This is the hook of a toy crane, 20,000 a year. It hangs from an upright strip, 7 mm thick, with five 6.46 mm holes at 14 mm pitch. The cord is tied through the top hole; the lower ones are free for the hook. Measure from the lowest hole, at the strip's front face.
- Carry 50 g on a loop of string or a ring up to 6 mm thick, 20 to 35 mm in front of the strip.
- The hook hangs free, so its load side dips by up to 25 degrees. The load must not slide off.
- If the hook snags, the cord pulls 8.6 N.
- At the bottom of its travel the lowest hole is 30 mm above the table, and the hook, held upright, must not touch down before that.
- A child fits and removes it by hand, and uses it as a corner in other models, with 6.16 mm pegs, 6.52 mm across their two grip ribs, and 6.1 mm shafts.

The hook has to keep a load on a dipping arm and still serve as a building block. It is an L of ABS, 14 mm thick, injection moulded in a straight pull, with three large holes in the toe and two whole ones in the shank.

Two pegs on the shank's back, 28 mm apart, enter the strip's first and third holes, so the hook can't turn on the strip. On the toe a peg stands up 6.7 mm. It leaves a seat about 10 mm wide in front of the shank, and stops the loop when the toe dips. The toe's lower pegs reach 29 mm below the strip's lowest hole, inside the 30 mm allowed.

Other pegs, on the ends and edges, serve other models. The solid knee would sink, so it is cored from one flat side to a 1.6 mm skin. A crescent opening breaks through that skin. The shank's lowest openings are cut short where they would run into the toe's upper wall.

The part in CadQuery (millimetres):

```python
"""Angle 90. The hook: its toe lies along -X, its shank along +Y.
The origin is the knee's centre, at half thickness; the strip's lowest hole meets the shank's back at (10.5, 12, 0)."""

import math
import cadquery as cq

P = 14  # pitch of the large holes, and a block's thickness
EDGE = 10.5  # from the last large hole to a block's edge
CORNER = 3.4
EDGE_BREAK = 0.4
DRAFT = 0.55
LEAN = math.tan(math.radians(DRAFT))
HOLE_D, SMALL_HOLE_D = 6.46, 4.46  # at the mouth; the draft narrows them toward the middle
PEG_GRIP, PEG_ROOM, PEG_RIB_W, PEG_RAMP = 0.06, 0.3, 1.2, 0.8
PEG_RIB_H = (PEG_GRIP + PEG_ROOM) / 2
PEG_D = HOLE_D - PEG_ROOM
PEG_L, PEG_NOSE, PEG_WINDOW = 6.7, 2.1, 2.4
SLOT_EAR, SLOT_BLUNT, SLOT_END, SLOT_WAIST, SLOT_SEAT = (4.3, 2.1), 0.5, 3.85, (1.4, 1.75), 2.23
HOOK_TOE, HOOK_SHANK, HOOK_CELLS = 10, 12, 3  # from the knee to the first hole of each arm
KNEE_SKIN = 1.6


def pin(d, z0, z1, angle=DRAFT):
    """A drafted boss or core pin, d across at z0."""
    return turned((0, z0), (d / 2, z0), (d / 2 - abs(z1 - z0) * math.tan(math.radians(angle)), z1), (0, z1))


def turned(*profile):
    """A solid of revolution about Z through (radius, z) points."""
    return cq.Workplane("XZ").polyline(list(profile)).close().revolve(360, (0, 0), (0, 1))


def socket_hole(d, depth):
    """A through hole that narrows from both mouths to the parting."""
    return turned((0, -depth / 2), (d / 2, -depth / 2), (d / 2 - depth / 2 * LEAN, 0), (d / 2, depth / 2), (0, depth / 2))


def slot():
    """The waisted opening between two small holes; its middle takes a small peg."""
    (eu, ev), (wu, wv) = SLOT_EAR, SLOT_WAIST
    end_r = (ev**2 + (eu - SLOT_END) ** 2) / (2 * (eu - SLOT_END))
    seat_r = (wu**2 + (SLOT_SEAT - wv) ** 2) / (2 * (SLOT_SEAT - wv))

    # the blunted corner runs from (bu, bv) on the ear's flank to (au, av) on its round end
    flank = math.hypot(eu - wu, ev - wv)
    bu, bv = eu - SLOT_BLUNT * (eu - wu) / flank, ev - SLOT_BLUNT * (ev - wv) / flank
    turn = math.asin(ev / end_r) - SLOT_BLUNT / end_r
    au, av = SLOT_END + end_r * (1 - math.cos(turn)), end_r * math.sin(turn)
    tip = au + av * (au - bu) / (bv - av)
    root_u = wu / 2
    root_v = wv - (wu - root_u) * (ev - wv) / (eu - wu)

    ear = (
        cq.Workplane("XY", origin=(0, 0, -P / 2))
        .polyline([(root_u, -root_v), (bu, -bv), (tip, 0), (bu, bv), (root_u, root_v)])
        .close()
        .extrude(P, taper=DRAFT)
        .cut(pin(2 * end_r, -P / 2, P / 2, -DRAFT).translate((SLOT_END + end_r, 0, 0)))
    )
    seat = (
        pin(2 * seat_r, -P / 2, P / 2)
        .translate((0, SLOT_SEAT - seat_r, 0))
        .intersect(cq.Workplane("XY").box(P, P, 2 * P).translate((0, P / 2 - 1, 0)))
    )
    half = ear.union(seat)
    return half.union(half.rotate((0, 0, 0), (0, 0, 1), 180))


def peg_ribs(d, sunk, tip):
    """The two ribs of a peg along +Z, on +X and -X; d is its body at z = 0, and each rib ends in a ramp at tip."""
    r = d / 2 + PEG_RIB_H
    return turned(
        (0, -sunk), (r + sunk * LEAN, -sunk), (r - (tip - PEG_RAMP) * LEAN, tip - PEG_RAMP), (d / 2 - 0.25, tip), (0, tip)
    ).intersect(cq.Workplane("XY").box(P, PEG_RIB_W, P))


def edge_peg():
    """A block's peg along +X, cored by a square window; its ribs lie above and below, at both ends of the window."""
    return (
        turned((0, -0.5), (PEG_D / 2 + 0.5 * LEAN, -0.5), (PEG_D / 2 - PEG_L * LEAN, PEG_L), (0, PEG_L))
        .faces(">Z")
        .edges()
        .fillet(PEG_NOSE)
        .union(peg_ribs(PEG_D, 0.5, PEG_L - PEG_NOSE + PEG_RAMP))
        .cut(cq.Workplane("XY").box(P, PEG_WINDOW, PEG_WINDOW).translate((0, 0, 1 + PEG_WINDOW / 2)))
        .rotate((0, 0, 0), (0, 1, 0), 90)
    )


def elbow(toe_l, shank_l):
    """An angle block's body: a round knee and two arms, drafted both ways from the parting, its edges broken."""
    toe_arm = (
        cq.Workplane("XY")
        .moveTo(0, -EDGE)
        .threePointArc((EDGE * math.sqrt(0.5), -EDGE * math.sqrt(0.5)), (EDGE, 0))
        .lineTo(EDGE, EDGE)
        .lineTo(-toe_l + CORNER, EDGE)
        .tangentArcPoint((-CORNER, -CORNER))
        .lineTo(-toe_l, -EDGE + CORNER)
        .tangentArcPoint((CORNER, -CORNER))
        .close()
        .extrude(P / 2, taper=DRAFT)
    )
    shank_arm = (
        cq.Workplane("XY")
        .moveTo(EDGE, 0)
        .lineTo(EDGE, shank_l - CORNER)
        .tangentArcPoint((-CORNER, CORNER))
        .lineTo(-EDGE + CORNER, shank_l)
        .tangentArcPoint((-CORNER, -CORNER))
        .lineTo(-EDGE, 0)
        .close()
        .extrude(P / 2, taper=DRAFT)
    )
    return toe_arm.union(shank_arm).faces(">Z").edges().chamfer(EDGE_BREAK).mirror("XY", union=True)


def turn_z(angle):
    return cq.Location((0, 0, 0), (0, 0, 1), angle)


def lattice(cells, frame, omit=()):
    """The openings round each cell (u, v): its large hole, four small holes and four slots, less those at omit."""
    spots = {(u + i * P / 2, v + j * P / 2): (abs(i), abs(j)) for u, v in cells for i in (-1, 0, 1) for j in (-1, 0, 1)}
    opening = slot().val()
    cores = {
        (0, 0): socket_hole(HOLE_D, P).val(),
        (1, 1): socket_hole(SMALL_HOLE_D, P).val(),
        (0, 1): opening,
        (1, 0): opening.moved(turn_z(90)),
    }
    return [cores[kind].moved(frame * cq.Location((*spot, 0))) for spot, kind in spots.items() if spot not in omit]


def peg_at(u, v, heading, frame):
    return frame * cq.Location((u, v, 0)) * turn_z(heading)


toe, shank = turn_z(180), turn_z(90)
toes, shanks = [[first + k * P for k in range(HOOK_CELLS)] for first in (HOOK_TOE, HOOK_SHANK)]
pegs = [
    peg_at(toes[-1] + EDGE, 0, 0, toe),
    peg_at(shanks[-1] + EDGE, 0, 0, shank),
    peg_at(toes[1], -EDGE, -90, toe),
    peg_at(shanks[1], EDGE, 90, shank),
]
pegs += [peg_at(u, EDGE, 90, toe) for u in toes[::2]] + [peg_at(u, -EDGE, -90, shank) for u in shanks[::2]]
cut_short = [(HOOK_SHANK + i * P / 2, j * P / 2) for i in (-1, 0) for j in (-1, 0, 1) if (i, j) != (0, -1)]

# the shank's lowest openings end at the toe's upper wall
stubs = (
    pin(HOLE_D, -P / 2, P / 2)
    .translate((0, HOOK_SHANK, 0))
    .union(slot().rotate((0, 0, 0), (0, 0, 1), 90).translate((-P / 2, HOOK_SHANK, 0)))
    .intersect(cq.Workplane("XY", origin=(0, EDGE + P / 2, -P / 2)).rect(3 * P, P).extrude(P, taper=DRAFT))
)

part = elbow(toes[-1] + EDGE, shanks[-1] + EDGE)
peg = edge_peg().val()
for place in pegs:
    part = part.union(cq.Workplane(obj=peg.moved(place)))

openings = lattice([(u, 0) for u in toes], toe, [(HOOK_TOE - P / 2, 0)])
openings += lattice([(u, 0) for u in shanks], shank, cut_short)
part = cq.Workplane(obj=part.val().cut(*openings)).cut(stubs)

# the knee is cored from the flat side at -Z
part = part.cut(pin(11, -P / 2, P / 2 - KNEE_SKIN).translate((2.2, 0, 0)))
crescent = (
    cq.Workplane("XY", origin=(2.3, 0.4, P / 2 - KNEE_SKIN))
    .circle(4.8)
    .extrude(KNEE_SKIN)
    .cut(cq.Workplane("XY", origin=(0, -2.5, 0)).circle(4).extrude(P))
)

result = part.cut(crescent)
```
